This piece turns a servo's horn and its position sensor together. From the underside of its lower bearing (z = 0, mm), it carries that bearing's outer ring, 9 × 3, turns in a 6 mm bearing bore from z = 10.7 to 13.2, and ends at z = 17.84 in a 23-tooth spline, 5.9 across and 3.5 long, for a 3 mm screw; an 8-tooth pinion of glass-filled PBT (module 0.75, 20°, shift +0.16) at 10.8 centres drives it 2.5:1 from z = 1.6 to 7.1, below its own wheel, 14.6 across, which reaches up to z = 10.5, in a chamber 17.1 wide, and a 3 mm sensor shaft with a 0.8 mm flat rises to z = 7.7 and must follow without play. Fixed stop faces stand ±65° from the pinion's direction, outside radius 5.2 and above z = 7.4, and must halt it 102° each side of centre; stall is 0.637 N m, with up to 97 N sideways at z = 19; 100,000 a year.

Every joint between gear, shaft and spline would add play, so they are one moulding, in glass-filled nylon for strength. The pinion is glass-filled too, and the fibres wear both sets of teeth, so they run in grease.

Twenty teeth of module 0.75 make a wheel 16.6 mm across, about all that the chamber allows. With a 5.3 mm face, I estimate 53 MPa at the roots at stall, against 110.

The side load bends the 5.98 mm journal with 97 N × 7.1 mm. Less the 2.4 mm screw hole, that gives about 34 MPa, or 43 with the shear of the stall torque. The spline's 5.3 mm root is the weakest section: 97 N × 4.7 mm bends it with 32 MPa, and with 23 MPa of shear that makes 51, against 110. The lower bearing nests inside the gear, which saves height, under a shoulder that touches its outer ring only.

The sensor's D socket has four small ribs that crush on the shaft and take out the play, and a funnel that leads it in. The stop lug points away from the pinion and spans ±13 degrees, so it meets the stops at 102. It overlaps them by 1.5 × 1.6 mm, and 107 N there is 45 MPa. A groove beside the neck avoids a thick lump of plastic.

The model, in build123d:

```python
"""Output gear."""

from functools import cache
from math import acos, cos, degrees, pi, radians, sin, tan
from build123d import *

DRAFT = 0.5
FIT = 0.1  # play a side round the potentiometer's shaft, and at the end of the output shaft
LEAD_IN = 0.3
BLEND = 0.3  # inside corners of the mouldings
PRESS = 0.03
SLIP = 0.02
CRUSH, CRUSH_RIB_R = 0.06, 0.25  # ribs take the play out of the potentiometer's shaft, and bear only its wiper's drag
Z_LOW_SEAM = 2.8
Z_SPLINE_END = 43.34
LIP_H = 0.6
STAGES = [(0.3, 9, 51, 0.35, 20, 0.06), (0.5, 7, 30, 0.42, 25, 0.06), (0.6, 7, 24, 0.18, 27.5, 0.04), (0.75, 8, 20, 0.16, 20, 0.04)]
CENTRES = [9.0, 9.0, 9.0, 10.8]  # each wheel's profile shift follows from its centres
ADDENDA = [(1.0, 1.0), (0.85, 0.95), (0.9, 0.85), (1.02, 0.78)]
FLANK_FEET = [(0.75, 0.75), (0.77, 0.43), (0.6, 0.58), (0.44, 0.74)]  # below the flank's foot the root is one full radius
MOTOR_L = 18.0
POT_SHAFT_D = 3.0
POT_FLAT = 0.8
POT_SHAFT_L = 11.0
UPPER_BEARING, LOWER_BEARING = (6.0, 10.0, 2.5), (5.0, 9.0, 3.0)  # MR106 and MR95ZZ: bore, outside, width
RING_T, SHOULDER = 0.6, 0.3  # a shoulder bears on one ring only
BOARD_T = 0.8
Z_BOARD = Z_LOW_SEAM + LIP_H
Z_MOTOR = Z_BOARD + BOARD_T
Z_UNDER_DECK = Z_MOTOR + MOTOR_L
Z_LOWER_BEARING, Z_UPPER_BEARING = 25.5, 36.2
END_ROOM = 0.2  # part of the room over the end of the potentiometer's shaft
Z_OUT_TEETH, OUT_FACE, OUT_HUB_R, OUT_GROOVE_R, OUT_GROOVE_DEPTH, FUNNEL_L = 27.0, 5.3, 5.6, 5.0, 1.8, 1.5
LUG_R, LUG_H, LUG_HALF_ANGLE = 6.7, 2.2, 13
SPLINE_TEETH, SPLINE_D, SPLINE_ROOT_D, SPLINE_L = 23, 5.9, 5.3, 3.5
SHAFT_PILOT_D, SHAFT_PILOT_DEPTH = 2.4, 8.0
BASE = (Align.CENTER, Align.CENTER, Align.MIN)


def level(z):
    return Plane.XY.offset(z)


def polar(radius, angle):
    return radius * cos(radians(angle)), radius * sin(radians(angle))


def involute(angle):
    return tan(angle) - angle


def wheel_shift(stage):
    """The profile shift with which a stage's wheel meshes with its pinion at their centres."""
    module, small, large, shift, pressure_angle, _ = STAGES[stage]
    alpha = radians(pressure_angle)
    working = acos(module * (small + large) / 2 * cos(alpha) / CENTRES[stage])
    return (involute(working) - involute(alpha)) * (small + large) / (2 * tan(alpha)) - shift


def teeth(z, stage, pinion, gap_first=False):
    """Involute outline of a stage's pinion or wheel at height z, with a tooth or a gap toward +x."""
    module, small, large, shift, pressure_angle, backlash = STAGES[stage]
    count, shift, mate = (small, shift, 0) if pinion else (large, wheel_shift(stage), 1)
    addendum, foot = ADDENDA[stage][mate], FLANK_FEET[stage][mate]
    alpha, pitch_r = radians(pressure_angle), module * count / 2
    base_r, tip_r, foot_r = pitch_r * cos(alpha), pitch_r + module * (shift + addendum), pitch_r + module * (shift - foot)
    thickness = module * (pi / 2 + 2 * shift * tan(alpha)) - (0 if pinion else backlash)

    def half(radius):
        roll = acos(min(base_r / radius, 1))
        return degrees(thickness / (2 * pitch_r) + involute(alpha) - involute(roll))

    start_r = max(base_r, foot_r)
    radii = [start_r + (tip_r - start_r) * share for share in (0, 0.15, 0.4, 0.7, 1)]
    step, lean = 360 / count, degrees(acos(base_r / start_r))
    with BuildSketch(level(z)) as sketch:
        with BuildLine():
            for k in range(count):
                at = (k + gap_first / 2) * step
                for side in (-1, 1):
                    Spline([polar(r, at + side * half(r)) for r in radii])
                    if start_r > foot_r:
                        Line(polar(foot_r, at + side * half(foot_r)), polar(start_r, at + side * half(start_r)))
                Line(polar(tip_r, at - half(tip_r)), polar(tip_r, at + half(tip_r)))
                TangentArc(polar(foot_r, at + half(foot_r)), polar(foot_r, at + step - half(foot_r)), tangent=polar(-1, at + half(foot_r) - lean))
        make_face()
    return sketch.sketch


def serration(z, play=0.0):
    step = 360 / SPLINE_TEETH
    tip_r, root_r = (SPLINE_D + play) / 2, (SPLINE_ROOT_D + play) / 2
    corners = ((root_r, -0.4), (tip_r, -0.13), (tip_r, 0.13), (root_r, 0.4))
    with BuildSketch(level(z)) as sketch:
        Polygon(*[polar(r, (k + share) * step) for k in range(SPLINE_TEETH) for r, share in corners], align=None)
    return sketch.sketch


def flatted(z, play=0.0):
    """Section of the potentiometer's D shaft."""
    with BuildSketch(level(z)) as sketch:
        Circle((POT_SHAFT_D + play) / 2)
        with Locations(((POT_SHAFT_D + play) / 2 - POT_FLAT, 0)):
            Rectangle(POT_SHAFT_D, POT_SHAFT_D, align=(Align.MIN, Align.CENTER), mode=Mode.SUBTRACT)
    return sketch.sketch


def sector(plane, inner_r, outer_r, start, end):
    with BuildSketch(plane) as sketch:
        Circle(outer_r)
        Circle(inner_r, mode=Mode.SUBTRACT)
        Polygon((0, 0), polar(2 * outer_r, start), polar(2 * outer_r, end), align=None, mode=Mode.INTERSECT)
    return sketch.sketch


def bore(x, y, z, diameter, depth, way, lead_in=LEAD_IN, draft=0.0):
    """Cutter for a hole with a lead-in at its mouth z; way is 1 if it runs up, -1 if down."""
    r = diameter / 2
    with BuildPart() as cutter:
        with BuildSketch(Plane((x, y, z), x_dir=(1, 0, 0), z_dir=(0, -way, 0))):
            Polygon((0, 0), (r + lead_in, 0), (r, lead_in), (r - spread(depth, draft), depth), (0, depth), align=None)
        revolve(axis=Axis((x, y, z), (0, 0, 1)))
    return cutter.part


def edges_at(part, z):
    return [e for e in part.edges() if all(abs(e.position_at(t).Z - z) < 0.001 for t in (0, 0.5, 1))]


def spread(height, draft=DRAFT):
    return height * tan(radians(draft))


@cache
def make_output_gear():
    """Gear, stop lug, journal and spline in one; z = 0 is the mouth of the lower bearing's seat."""
    low, high = Z_OUT_TEETH - Z_LOWER_BEARING, Z_OUT_TEETH + OUT_FACE - Z_LOWER_BEARING
    shoulder, end = Z_UPPER_BEARING - FIT - Z_LOWER_BEARING, Z_SPLINE_END - Z_LOWER_BEARING
    journal_d, journal_l = UPPER_BEARING[0] - SLIP, UPPER_BEARING[2] + FIT
    neck_r = UPPER_BEARING[0] / 2 + SHOULDER
    _, seat_d, seat_depth = LOWER_BEARING
    floor, mouth = high - OUT_GROOVE_DEPTH, seat_depth + LEAD_IN
    with BuildPart() as spline:
        extrude(serration(end - SPLINE_L), amount=SPLINE_L)
        with BuildSketch(Plane.XZ):
            Polygon((SPLINE_ROOT_D / 2 - 0.05, end), (SPLINE_D / 2 + 0.05, end - 0.5), (SPLINE_D / 2 + 0.05, end), align=None)
        revolve(axis=Axis.Z, mode=Mode.SUBTRACT)
    with BuildPart() as gear:
        extrude(teeth(low, 3, False, gap_first=True), amount=OUT_FACE)
        Cylinder(OUT_HUB_R, low, align=BASE)
        with Locations((0, 0, floor)):
            Cone(OUT_GROOVE_R - spread(OUT_GROOVE_DEPTH, 2), OUT_GROOVE_R, OUT_GROOVE_DEPTH, align=BASE, mode=Mode.SUBTRACT)
            Cone(neck_r + spread(shoulder - floor), neck_r, shoulder - floor, align=BASE)
        fillet(edges_at(gear, floor), BLEND)
        # The journal, and the collar above it that leads it into the bearing
        with Locations((0, 0, shoulder)):
            Cylinder(journal_d / 2, journal_l, align=BASE)
        with Locations((0, 0, shoulder + journal_l)):
            Cone(journal_d / 2, SPLINE_D / 2 + 0.01, end - SPLINE_L - shoulder - journal_l, align=BASE)
        add(spline.part)
        add(bore(0, 0, end, SHAFT_PILOT_D, SHAFT_PILOT_DEPTH, -1, 0.1), mode=Mode.SUBTRACT)
        # Stop lug, which runs in to the neck as a rib; bearing seat and D socket for the potentiometer
        extrude(sector(level(floor), neck_r - LEAD_IN, LUG_R, 180 - LUG_HALF_ANGLE, 180 + LUG_HALF_ANGLE), amount=OUT_GROOVE_DEPTH + LUG_H, taper=DRAFT)
        add(bore(0, 0, 0, seat_d - PRESS, seat_depth, 1), mode=Mode.SUBTRACT)
        Cylinder(seat_d / 2 - RING_T, mouth, align=BASE, mode=Mode.SUBTRACT)
        # Two ribs on the D socket's flat and two opposite take all play out of the feedback
        rib_x, rib_r = (radius - CRUSH / 2 + CRUSH_RIB_R for radius in (POT_SHAFT_D / 2 - POT_FLAT, POT_SHAFT_D / 2))
        with BuildSketch():
            add(flatted(0, 2 * FIT))
            with Locations(*[place for side in (-1, 1) for place in ((rib_x, side * 0.9), polar(rib_r, side * 140))]):
                Circle(CRUSH_RIB_R, mode=Mode.SUBTRACT)
        extrude(amount=Z_UNDER_DECK + POT_SHAFT_L + END_ROOM + 0.3 - Z_LOWER_BEARING, mode=Mode.SUBTRACT)
        # The socket's mouth is a funnel over the flat and the ribs
        with Locations((0, 0, mouth)):
            Cone(POT_SHAFT_D / 2 + FIT + LEAD_IN, POT_SHAFT_D / 2 - POT_FLAT - FIT, FUNNEL_L, align=BASE, mode=Mode.SUBTRACT)
    return gear.part


result = make_output_gear()
```
